- Rear wall of an excavator cab. It closes the cab, gives a view back and carries the electrics inside.
- All positions from the lower right corner, seen by the seated driver facing forward: across, then up.
- Fits between two side walls 973 mm apart. The roof sheet meets it 1,595 mm up. The 10 mm cab floor butts against its inner face, 35 to 45 mm up.
- 60 mm square posts stand against its inner face along both edges and carry the roll-over load.
- Driver's eyes: about 1,350 up. The rear pane is glued on outside and laps the opening by 18.
- Two 70 mm grommets at 104 across, 195 and 315 up.
- Controller: M6 at 539 and 769, 615 up.
- Fuse board centred at 284, 615: eight M4 posts at ±43 and ±129 across, ±44 up. Its cover: M6 at ±185.
- Dust, vibration. 10 a year.

The posts take the heavy loads, so this wall can be a flat sheet that closes and stiffens the frame. It is 6 mm S355, cut in one piece and welded along its sides and top, and to the floor.

Six millimetres also gives the M6 screws a thread one diameter long, so controller and cover need no welded nuts. The eight board posts screw into the same plate. All these holes are drilled in the flat, where their spacing is easy to hold.

The window is 750 × 480 mm, from 1,015 to 1,495 mm up, which puts the driver's eyes inside its height. It starts 104 mm from the right edge and ends 119 mm from the left, so its edges stay clear of the posts and the pane has steel all round to bond to. Corners of 40 mm radius avoid a sharp notch in a wall that shakes. The two grommet holes sit low on the right, below the electrics.

The part in build123d (millimetres):

```python
"""Cab back, in the machine's frame: x points forward, y to the driver's left and z up.

The lower right corner, from which the brief measures, lies at y = 196, z = 1185; the inner face is x = -494."""

import cmath
import math
from build123d import *

WIRE_PORT = (300, 1500)
HEATER_PORT = (300, 1380)
PORT = 70
CAB_X, CAB_Y, CAB_Z, CAB_WALL = (-500, 950), (190, 1175), (1185, 3020), 6
CAB_SEAM = (1020, 2780)
BACK_WINDOW = [(300, 2200, 40), (1050, 2200, 40), (1050, 2680, 40), (300, 2680, 40)]
BOARD_AT = (480, 1800)
BOARD_HOLES, BOARD_COVER = [(x, y) for x in (-129, -43, 43, 129) for y in (-44, 44)], 185
CONTROLLER_AT = (850, 1800)
AXES = {"x": Vector(1, 0, 0), "y": Vector(0, 1, 0), "z": Vector(0, 0, 1)}
SIDES = (1, -1)  # left, right
CUT = Mode.SUBTRACT


def unit(z):
    return z / abs(z)


def spot(z):
    return Vector(z.real, z.imag)


def pair(at, spread):
    return [(at[0] + s * spread, at[1]) for s in SIDES]


def linked(nodes, closed):
    """Edges through nodes (start, middle of an arc or None, end), with lines between them."""
    edges = []
    for k, (a, mid, b) in enumerate(nodes):
        if abs(b - a) > 1e-6:
            edges.append(Edge.make_line(spot(a), spot(b)) if mid is None else Edge.make_three_point_arc(spot(a), spot(mid), spot(b)))
        if (closed or k + 1 < len(nodes)) and abs((after := nodes[(k + 1) % len(nodes)][0]) - b) > 1e-6:
            edges.append(Edge.make_line(spot(b), spot(after)))
    return edges


def trace(corners, closed=False, shift=0):
    """Nodes of a path through corners (u, v), (u, v, radius) or (u, v, -chamfer), moved to its left by shift."""
    points, nodes = [complex(*c[:2]) for c in corners], []
    for k, (p, corner) in enumerate(zip(points, corners)):
        a = unit(p - points[k - 1] if closed or k else points[1] - p)
        b = unit(points[(k + 1) % len(points)] - p) if closed or k + 1 < len(points) else a
        bend, r = cmath.phase(b / a), corner[2] if len(corner) > 2 else 0
        if r > 0:
            reach = r * abs(math.tan(bend / 2))
            start, centre = p - a * reach + 1j * a * shift, p - a * reach + 1j * a * math.copysign(r, bend)
            nodes.append((start, centre + (start - centre) * cmath.exp(0.5j * bend), p + b * reach + 1j * b * shift))
        else:
            p += 1j * unit(a + b) * shift / math.cos(bend / 2)
            nodes.append((p + a * r, None, p - b * r))
    return nodes


def outline(*corners, inset=0):
    """A flat shape through its corners, anticlockwise."""
    return Face(Wire(linked(trace(corners, True, inset), True)))


def disc(d, at=(0, 0)):
    return Pos(*at) * Face(Wire.make_circle(d / 2))


def rect(u0, u1, v0, v1, r=0):
    return outline((u0, v0, r), (u1, v0, r), (u1, v1, r), (u0, v1, r))


def across(axis, level):
    """The sketch plane across an axis: its u and v are (y, z), (x, z) or (x, y)."""
    return {"x": Plane.YZ.offset(level), "y": Plane.XZ.offset(-level), "z": Plane.XY.offset(level)}[axis]


def pointing(frame, way):
    """A direction of a frame, "+x" or three numbers, as seen from outside."""
    way = AXES[way[1]] * int(way[0] + "1") if isinstance(way, str) else Vector(way).normalized()
    return (frame * Pos(way)).position - frame.position


def layer(axis, a, b, *shapes, mode=Mode.ADD, on=Location()):
    """Extrudes flat shapes along an axis from a to b."""
    extrude([on * across(axis, a).location * s for s in shapes], b - a, pointing(on, "+" + axis), mode=mode)


def through(axis, *shapes, span=(-4000, 4000), on=Location()):
    layer(axis, *span, *shapes, mode=CUT, on=on)


def holes(axis, d, *points, span=(-4000, 4000), on=Location()):
    through(axis, *(disc(d, p) for p in points), span=span, on=on)


CAB_IN = (CAB_X[0] + CAB_WALL, CAB_X[1] - CAB_WALL, CAB_Y[0] + CAB_WALL, CAB_Y[1] - CAB_WALL)
BOARD_POSTS = [(BOARD_AT[0] + u, BOARD_AT[1] + v) for u, v in BOARD_HOLES]
BOARD_COVER_BOLTS = pair(BOARD_AT, BOARD_COVER)

with BuildPart() as p:
    layer("x", CAB_X[0], CAB_IN[0], rect(*CAB_IN[2:], CAB_Z[0], CAB_SEAM[1]))
    through("x", outline(*BACK_WINDOW))
    holes("x", PORT, WIRE_PORT, HEATER_PORT)
    holes("x", 6, *pair(CONTROLLER_AT, 115), *BOARD_COVER_BOLTS)
    holes("x", 4, *BOARD_POSTS)

result = p.part
```
